One carrier holds a drone's packs, ballast gear and boards, and slides into its hull tube (bore 106) with the bottom cap. Datum: tube axis and cap rim, mm.

- Cap: M3 threads at radius 48 on the diagonals; inside the rim, a Ø88 dish, 21 deep, and as deep a Ø45 pocket at Y 27, which cuts into the rim for the cylinder.
- Packs: two, 350 g, 26 × 43 × 137, corners R4, at X ±36.2, tops at Z 139. Keeper pivots, M3, at (±17, −3, 139).
- Cylinder: Ø44 at Y 27, Z −20.5 to 134.5; two M3 screws enter its foot square to the valve's line at Z −16.2.
- Valve: 42.5 from the cylinder's axis at −83°, screws ±9.5, Z −14.5.
- On Y −28.9: pump (±24, 64), (±26, 36); board (±25, 80 and 114).
- On Y −1: board dampers (±16, 69 and 115).
- Power board: Z 136.5, (±16, 6.5), (±16, −26).
- Receiver, 22 × 10 × 30: (0, −2, 92). Reed sensors: (−16, 5, −3), (10, 1.5, 131).

Landings reach 3 g. Five a year.

So many mounting faces in one narrow tube suit a single nylon powder print; assembled from sheet it would be a dozen pieces. It stands upright in the printer, with walls mostly 1.6 mm thick and 0.6 mm of play in the tube.

Two pockets hold the packs, with a channel between them for the rest. The packs' corners reach 52.5 mm from the axis, which leaves half a millimetre, so the pockets are open toward the tube. Their floors hang 3 mm into the cap's dish to leave room for a cushion under each pack.

A sleeve with 0.35 mm of play steadies the cylinder, and two cheeks below take its screws. Legs on a bar carry the valve. Open-topped pockets would be limp, so a bridge of 6.2 × 5 mm joins their front walls. Corbels on it carry the power board's front posts. Ears 3 mm thick, with gussets, screw to the cap. Threads are metal inserts.

The model, in build123d:

```python
"""Cradle. Two battery pockets and a channel between them: cylinder at the back, pump and valve in front, the boards above. It stands on z = 0."""

import math
from build123d import *

CAP_Z = 62
CAP_H = 7
CAP_FLOOR = 4
CAP_DISH_D = 88
SPIGOT_L = 18
TUBE_Z = CAP_Z + CAP_H
CRADLE_SCREW_R = 48
CRADLE_Z = TUBE_Z + SPIGOT_L
CRADLE_R, CRADLE_WALL, CRADLE_FLOOR, CRADLE_EAR_T, CRADLE_TOP = 52.4, 1.6, 1.6, 3, 222
CRADLE_EAR_X, GUSSET, GUSSET_L = 28, (6.5, 13), 14
CHANNEL_X, POCKET_X, POCKET_Y, POCKET_LEAD, PAD_H = 18, 21, 22.3, 0.8, 5  # the pockets are open toward the tube, and take packs up to 27 x 44.5
WINDOW_X, WINDOW_Z = 33, (105, 203)  # in the pockets' side walls, and behind the cylinder
BATTERY_SIZE = (26, 43, 137)
CUSHION_FITTED = 3.4
FLOOR_Z = CRADLE_Z - 3  # the pockets' floors hang in the cap's dish, which keeps the packs low
SIDE_PAD_SIZE = (5, 16, 56)
BATTERY_Z = FLOOR_Z + CRADLE_FLOOR + CUSHION_FITTED
KEEPER_Z = BATTERY_Z + BATTERY_SIZE[2]
KEEPER_AT = (17, -3)
KEEPER_LUG_H = 2
PIVOT_D = 4
CYLINDER_Y = 27
CYLINDER_D = 44
STROKE = 120
CYLINDER_Z = CAP_Z + CAP_FLOOR + 0.5
PLUG_FLANGE = 9
PLUG_SPIGOT = 4
PLUG_PORT_Z = 4.3
CHEEK_T, CHEEK_W = 3, 10
PISTON_H = 13
MAGNET_SIZE = (30, 22, 3)
MAGNET_SEAT = (30.1, 3.3)
PISTON_Z = CYLINDER_Z + PLUG_FLANGE + PLUG_SPIGOT
MAGNET_Z = PISTON_Z + PISTON_H - MAGNET_SEAT[1] + MAGNET_SIZE[2] / 2  # its middle, with the cylinder empty
SENSOR_SIZE, SENSOR_LEAD = (4, 4, 10), 7  # a reed closes before the magnet is abreast of it, so each stands so far beyond the stroke's end
PUMP_Z = 137
PUMP_LUGS = [(24, 14), (-24, 14), (26, -14), (-26, -14)]
PAD_Y = -(POCKET_Y + CRADLE_WALL + PAD_H)
VALVE_TURN, VALVE_OUT = -83, 49.5  # the valve stands on this line from the cylinder's axis, with its elbow under the pump's outlet
VALVE_BODY = (14, 26, 14.5)
VALVE_SCREW = 9.5
VALVE_SCREW_Z = 6
COIL_D = 22
COIL_H = 26
BALLAST_HOLES = (50, 34)
BALLAST_Z = 184
FLIGHT_HOLES = (32, 46)
FLIGHT_Z = 179
POWER_Z = 223.5
POSTS, POST_D = [(16, 6.5), (-16, 6.5), (16, -26), (-16, -26)], 8
COLUMN_Y, COLUMN_FOOT, BRIDGE_T, BRIDGE_H, CORBEL_H = -1, 151, 6.2, 5, 11  # the columns' front and foot; the bridge that joins the pockets' front walls, and its corbels
DAMPERS = [(x * FLIGHT_HOLES[0] / 2, FLIGHT_Z + z * FLIGHT_HOLES[1] / 2) for x in (1, -1) for z in (1, -1)]
RECEIVER_SIZE, RECEIVER_Y = (22, 10, 30), -2
SENSORS = [(-CHANNEL_X + 2, 5, MAGNET_Z - SENSOR_LEAD), (POSTS[0][0] - 6, 1.5, MAGNET_Z + STROKE + SENSOR_LEAD)]  # empty and full, beside the cylinder
INSERT_D = 4
UP = (Align.CENTER, Align.CENTER, Align.MIN)
DOWN = (Align.CENTER, Align.CENTER, Align.MAX)
CUT = Mode.SUBTRACT


def pocket_outline(side, grow=0.0):
    with BuildSketch() as plan, Locations((side * (POCKET_X + 20), 0)):
        RectangleRounded(40 + 2 * grow, 2 * (POCKET_Y + grow), 4.4 + grow)
    return plan.sketch


def cradle_foot():
    """What hangs into the cap's dish: two cheeks for the cylinder's plug, and two legs on a bar for the valve. The cylinder stands on the origin, the valve on X."""
    floor, back = CRADLE_Z - CYLINDER_Z, VALVE_OUT - VALVE_BODY[0] / 2
    with BuildPart() as foot:
        with GridLocations(0, CYLINDER_D + CHEEK_T - 1, 1, 2):
            Box(CHEEK_W, CHEEK_T + 1, floor + 10, align=UP)
        with Locations((back, VALVE_SCREW), (back, -VALVE_SCREW)):
            Box(POST_D, POST_D, floor, align=(Align.MAX, Align.CENTER, Align.MIN))
        with Locations((back, -back * math.tan(math.radians(VALVE_TURN + 90)) + 0.6, floor)):
            Box(POST_D + 2, 2 * CHANNEL_X + 3.5, BRIDGE_H, align=(Align.MAX, Align.CENTER, Align.MIN))
        Cylinder(CYLINDER_D / 2 + 0.02, 2 * floor, align=UP, mode=CUT)
        with Locations((VALVE_OUT, 0, VALVE_BODY[2] - 0.5)):
            Cylinder(COIL_D / 2 + 0.5, COIL_H, align=UP, mode=CUT)
        with Locations((0, 0, PLUG_PORT_Z)):
            Cylinder(1.7, 2 * CYLINDER_D, rotation=(90, 0, 0), mode=CUT)
        with Locations((back, 0, VALVE_SCREW_Z)), GridLocations(0, 2 * VALVE_SCREW, 1, 2):
            Cylinder(INSERT_D / 2, 2 * POST_D, rotation=(0, 90, 0), mode=CUT)
    return foot.part


front, top, foot, board, keeper = -(POCKET_Y + CRADLE_WALL), CRADLE_TOP - CRADLE_Z, COLUMN_FOOT - CRADLE_Z, POWER_Z - CRADLE_Z, KEEPER_Z - CRADLE_Z
sleeve, post_x, floor = CYLINDER_D / 2 + 0.35, POSTS[0][0], FLOOR_Z - CRADLE_Z
with BuildSketch() as channel:
    Rectangle(2 * CHANNEL_X, 2 * CYLINDER_Y)
    with Locations((0, CYLINDER_Y)):
        Circle(sleeve)
with BuildSketch() as rests:  # behind the cylinder, the sleeve rises to the power board
    with Locations((0, CYLINDER_Y)):
        Circle(sleeve + CRADLE_WALL)
    with Locations((post_x, CYLINDER_Y + sleeve), (-post_x, CYLINDER_Y + sleeve)):
        Rectangle(POST_D, 22, mode=Mode.INTERSECT)
with BuildPart() as pivot:  # a keeper's post; the quarter ring on it stops the keeper shut and open
    Cylinder(POST_D / 2, keeper - top + CORBEL_H, align=DOWN)
    with Locations((-0.5, 0, board - keeper)):
        Box(POST_D - 1, COLUMN_Y - KEEPER_AT[1], board - top + CORBEL_H, align=(Align.CENTER, Align.MIN, Align.MAX))
    with BuildSketch():
        Circle(POST_D / 2)
        Circle(PIVOT_D / 2 + 0.3, mode=CUT)
        Rectangle(POST_D, POST_D, align=(Align.MIN, Align.MAX), mode=Mode.INTERSECT)
    extrude(amount=KEEPER_LUG_H)
with BuildPart() as cradle:
    with BuildSketch() as plan:
        Rectangle(2 * CRADLE_R + 2, -2 * front)
        with Locations((0, CYLINDER_Y)):
            Circle(sleeve + CRADLE_WALL)
        Circle(CRADLE_R, mode=Mode.INTERSECT)
        add(channel.sketch, mode=CUT)
        with Locations((0, CRADLE_R)):
            Rectangle(2 * post_x - POST_D, 20, mode=CUT)
    extrude(amount=top)
    with BuildSketch():
        add(plan.sketch)
        Circle(CAP_DISH_D / 2 - 0.5, mode=Mode.INTERSECT)
    extrude(amount=floor)
    extrude(Pos(0, 0, top) * rests.sketch, amount=board - top, dir=(0, 0, 1))
    with Locations((0, COLUMN_Y, foot)):  # a window for the flight board, two columns for its dampers and the power board, and a web for the receiver
        Box(2 * POCKET_X + 2, COLUMN_Y + POCKET_Y - 4.5, top, align=(Align.CENTER, Align.MAX, Align.MIN), mode=CUT)
        Box(2 * CHANNEL_X + 2.4, 40, top, align=(Align.CENTER, Align.MAX, Align.MIN), mode=CUT)
        with Locations((post_x, 0), (-post_x, 0)):
            Box(POST_D, POST_D + 3, board - foot, align=(Align.CENTER, Align.MIN, Align.MIN))
    with Locations((0, COLUMN_Y, FLIGHT_Z - CRADLE_Z)):
        Box(2 * CHANNEL_X, 30, FLIGHT_HOLES[1] - POST_D - 2, mode=CUT)
    with Locations((0, RECEIVER_Y + RECEIVER_SIZE[1] / 2, FLIGHT_Z - CRADLE_Z)):
        Box(2 * CHANNEL_X + 1, CRADLE_WALL, RECEIVER_SIZE[2], align=(Align.CENTER, Align.MIN, Align.CENTER))
    with BuildSketch(Plane.XZ.offset(POCKET_Y)):  # the bridge takes in both front walls, and a corbel carries each of the power board's front posts
        Polygon((0, top), (0, top - BRIDGE_H), (post_x - POST_D / 2 - 2, top - BRIDGE_H), (POCKET_X - 1, top - BRIDGE_H - CORBEL_H),
                (POCKET_X + 3, top - BRIDGE_H - CORBEL_H), (WINDOW_X, top - BRIDGE_H), (WINDOW_X, top), align=None)
        mirror(about=Plane.YZ)
    extrude(amount=BRIDGE_T, dir=(0, -1, 0))
    with Locations(*[(x, y, board) for x, y in POSTS[2:]]):
        Cylinder(POST_D / 2, board - top + BRIDGE_H + 2, align=DOWN)
    add(Pos(0, CYLINDER_Y, CYLINDER_Z - CRADLE_Z) * Rot(0, 0, VALVE_TURN) * cradle_foot())
    for side in (1, -1):
        extrude(Pos(0, 0, floor + CRADLE_FLOOR) * pocket_outline(side), amount=top - floor, dir=(0, 0, 1), mode=CUT)
        loft([Pos(0, 0, top + z) * pocket_outline(side, grow).face() for z, grow in ((-5, 0), (0, POCKET_LEAD))], mode=CUT)
        with Locations((side * (CHANNEL_X + CRADLE_WALL + 2), 0, BRIDGE_H)):  # room for the side pad
            Box(4, SIDE_PAD_SIZE[1] + 6, foot - BRIDGE_H, align=UP, mode=CUT)
        with Locations((side * (WINDOW_X + 15), 0, WINDOW_Z[0] - CRADLE_Z)):
            Box(30, 60, WINDOW_Z[1] - WINDOW_Z[0], align=UP, mode=CUT)
    with BuildSketch(Plane.XY.offset(floor)), Locations((0, CYLINDER_Y)):  # the sleeve keeps its wall through the pockets' corners
        Circle(sleeve + CRADLE_WALL - 0.4)
        Rectangle(2 * CYLINDER_D, POCKET_Y + 2, mode=Mode.INTERSECT)
    extrude(amount=top - floor)
    with Locations((0, CYLINDER_Y, floor)):
        Cylinder(sleeve, board - floor, align=UP, mode=CUT)
    with Locations((0, CYLINDER_Y + 3, WINDOW_Z[0] - CRADLE_Z)):
        Box(60, 30, WINDOW_Z[1] - WINDOW_Z[0], align=(Align.CENTER, Align.MIN, Align.MIN), mode=CUT)
    with Locations((-CHANNEL_X, SENSORS[0][1], SENSORS[0][2] - CRADLE_Z)):  # the channel's wall runs on down as a seat for the empty sensor
        Box(CRADLE_WALL, SENSOR_SIZE[1] + 2, SENSOR_SIZE[2] + 4, align=(Align.MAX, Align.CENTER, Align.CENTER))
    post = Pos(*KEEPER_AT, keeper) * pivot.part
    add([post, post.mirror(Plane.YZ)])
    with BuildSketch():  # ears that are screwed to the cap
        with GridLocations(2 * CRADLE_EAR_X + 24, 2 * 33, 2, 2):
            Rectangle(24, 2 * (33 + front) + 1)
        Circle(CRADLE_R - 0.5, mode=Mode.INTERSECT)
        with PolarLocations(CRADLE_SCREW_R, 4, start_angle=45):
            Circle(1.7, mode=CUT)
    extrude(amount=CRADLE_EAR_T)
    with BuildSketch(Plane.YZ.offset(CRADLE_EAR_X), Plane.YZ.offset(-CRADLE_EAR_X - GUSSET_L)):  # gussets at the ears' roots
        Polygon((front, CRADLE_EAR_T), (front, CRADLE_EAR_T + GUSSET[1]), (front - GUSSET[0], CRADLE_EAR_T), align=None)
        mirror(about=Plane.YZ)
    extrude(amount=GUSSET_L, dir=(1, 0, 0))
    pads = [(x, PUMP_Z + z) for x, z in PUMP_LUGS] + [(x * BALLAST_HOLES[0] / 2, BALLAST_Z + z * BALLAST_HOLES[1] / 2) for x in (1, -1) for z in (1, -1)]
    with Locations(*[Location((x, PAD_Y, z - CRADLE_Z), (90, 0, 0)) for x, z in pads]):  # pads for the pump and the ballast board
        Cylinder(POST_D / 2, PAD_H + 1, align=DOWN)
        Cylinder(INSERT_D / 2, PAD_H + 0.2, align=DOWN, mode=CUT)
    with Locations(*[(x, y, board) for x, y in POSTS], *[(x * KEEPER_AT[0], KEEPER_AT[1], keeper) for x in (1, -1)],
                   *[Location((x, COLUMN_Y, z - CRADLE_Z), (90, 0, 0)) for x, z in DAMPERS]):
        Cylinder(INSERT_D / 2, 7, align=DOWN, mode=CUT)

result = cradle.part
```
